In the middle of each track of a cargo chassis, two wheels rock about a common pivot so that both stay on uneven ground. A pair of these parts, one on each side of the wheels, joins the pivot to the two axles. From the pivot's centre, the axles lie 111 mm ahead and 111 mm behind, both 66.5 mm lower. The pin's ends are 14.65 mm in diameter and the axles 16.85 mm; 28 mm washers bear on the outside at the axles. The track's inner face passes 129 mm below the pivot, and the bogie rocks 10.6 degrees each way. A pair carries up to 4.5 kN, bumps included, in mud and stones. With four in each machine, 1,200 are needed a year.

Half of 4.5 kN reaches each plate, and half of that each axle: 1.13 kN on an arm of 111 mm, or 126 N m at the pivot. The plate is about 65 mm deep there. In 5 mm mild steel S235, with the 15 mm hole taken off, that gives about 41 MPa, so there is reserve for side knocks from stones.

The outline follows the load: deepest at the pivot and sloping down to the two axles. The underside is arched between them, with a 70 mm radius, which saves weight and gives mud a way out. The toes end about 18 mm below the axle centres, so the 28 mm washers sit fully on the plate.

Holes of 15 and 17.2 mm leave about 0.35 mm for paint and for lining up three shafts at once. The shape is symmetrical, so one part fits either side.

It is laser cut and tumbled; no bend is needed.

The model, in CadQuery:

```python
"""Bogie plate."""

import cadquery as cq

SIDES = (-1, 1)
PLATE = 5
CARCASS = 13
LUG_H = 17
WHEEL_D = 125
AXLE_HOLE = 17.2
WHEEL_Z = LUG_H + CARCASS + WHEEL_D / 2
PIVOT_Z = 159
BOGIE_BASE = 222
BOGIE_APEX, BOGIE_TOP, BOGIE_REACH, BOGIE_SHOULDER, BOGIE_TOE, BOGIE_SOLE, BOGIE_ARCH = 14, 24, 136, -42, 112, -86, -34
PIN_HOLE = 15


def both_sides(points):
    """The right half of an outline, and its mirror image."""
    return points + [(-p[0], *p[1:]) for p in reversed(points) if p[0]]


# (x, y, corner radius)
corners = both_sides([(0, BOGIE_ARCH, 70), (BOGIE_TOE, BOGIE_SOLE, 25), (BOGIE_REACH, BOGIE_SOLE + 6, 6),
                      (BOGIE_REACH, BOGIE_SHOULDER, 20), (BOGIE_APEX, BOGIE_TOP, 5)])

bogie = cq.Workplane("XY").polyline([p[:2] for p in corners]).close().extrude(PLATE)
for x, y, radius in corners:
    bogie = bogie.edges("|Z").edges(cq.selectors.NearestToPointSelector((x, y, PLATE / 2))).fillet(radius)

bogie = (
    bogie.faces(">Z").workplane(origin=(0, 0, 0))
    .hole(PIN_HOLE)
    .pushPoints([(s * BOGIE_BASE / 2, WHEEL_Z - PIVOT_Z) for s in SIDES])
    .hole(AXLE_HOLE)
)

result = bogie
```
